A camera adapter is clamped to a microscope's photo port by this piece, which the user tightens by hand to about 1.5 N·m and undoes often. Measured from the port's end face, the port has an M52 x 1 male thread from 1 to 6 mm below, with free space round it to 8 mm below; the adapter's flange, 50.5 mm across with a 0.3 mm chamfer on its top edge, stands from 0 to 6 mm above, and a 40 mm barrel rises from it to 22.5 mm. The piece goes on over the barrel, must slide up 5 mm to clear the thread, and may be 62 mm across at most because of the eyepiece tubes; it is wiped with ethanol, and we need 2,000 a year.

Frequent use on a fine metal thread points to brass. I turn C360 tube and plate it satin nickel for handling and ethanol.

The thread's 51 mm core passes over the 50.5 mm flange with 0.25 mm a side, and the same diameter guides the nut above a 2 mm thread relief. Seven millimetres of thread, reaching 6 mm below the port's face, engages nearly all five turns.

The lip's bore is 47.5 mm, which clears the barrel and overlaps the flat of the flange by 1.2 mm a side. It is 1 mm thick. At a clamp force of about 137 N, taken at the lip's very edge, bending is 6 × (137/160) × 1.75/1² = 9 MPa, which is low for brass.

The outside is 56 mm. Twelve flutes give the fingers a hold; at 0.6 mm deep they leave 1.3 mm of wall over the relief.

CAD program (FreeCAD, mm):

```python
"""Union nut, lip upward. Z = 0 is its lower end, SPIGOT_H (6 mm) below the port's end face."""

import FreeCAD as App
import Part
from FreeCAD import Vector

EDGE = 0.3
RELIEF_OVER = 0.2  # an inside relief is this much wider than its thread
SPIGOT_H = 6
FLANGE_H = 6
FLANGE_Z = SPIGOT_H + FLANGE_H
NUT_D, NUT_H, NUT_CHAMFER = 56, 13, 0.8
LIP_D = 47.5
PORT_D = 52
PORT_PITCH = 1
NUT_BORE = PORT_D - PORT_PITCH  # the thread's core, which also guides the nut on the flange
NUT_THREAD_H, NUT_RELIEF_W = 7, 2
FLUTES, FLUTE_R, FLUTE_DEPTH = 12, 20, 0.6


def half_section(*corners):
    """The section of a turned piece, from corners given as (diameter, height)."""
    points = [Vector(d / 2, 0, z) for d, z in corners]
    return Part.Face(Part.makePolygon(points + points[:1]))


relief_d, relief_z = PORT_D + RELIEF_OVER, NUT_THREAD_H + NUT_RELIEF_W

# skirt, lip, guide bore, relief and thread
section = half_section(
    (PORT_D + 2 * EDGE, 0), (NUT_D - 2 * NUT_CHAMFER, 0),
    (NUT_D, NUT_CHAMFER), (NUT_D, NUT_H - NUT_CHAMFER),
    (NUT_D - 2 * NUT_CHAMFER, NUT_H), (LIP_D + 2 * EDGE, NUT_H),
    (LIP_D, NUT_H - EDGE), (LIP_D, FLANGE_Z),
    (NUT_BORE, FLANGE_Z), (NUT_BORE, relief_z), (relief_d, relief_z),
    (relief_d, NUT_THREAD_H), (PORT_D, NUT_THREAD_H), (PORT_D, EDGE))
nut = section.revolve(Vector(0, 0, 0), Vector(0, 0, 1), 360)

# finger flutes
flute = Part.makeCylinder(FLUTE_R, NUT_H, Vector(NUT_D / 2 - FLUTE_DEPTH + FLUTE_R, 0, 0))
nut = nut.cut([flute.rotated(Vector(0, 0, 0), Vector(0, 0, 1), i * 360 / FLUTES)
               for i in range(FLUTES)])

result = nut.removeSplitter()
Part.show(result)
```
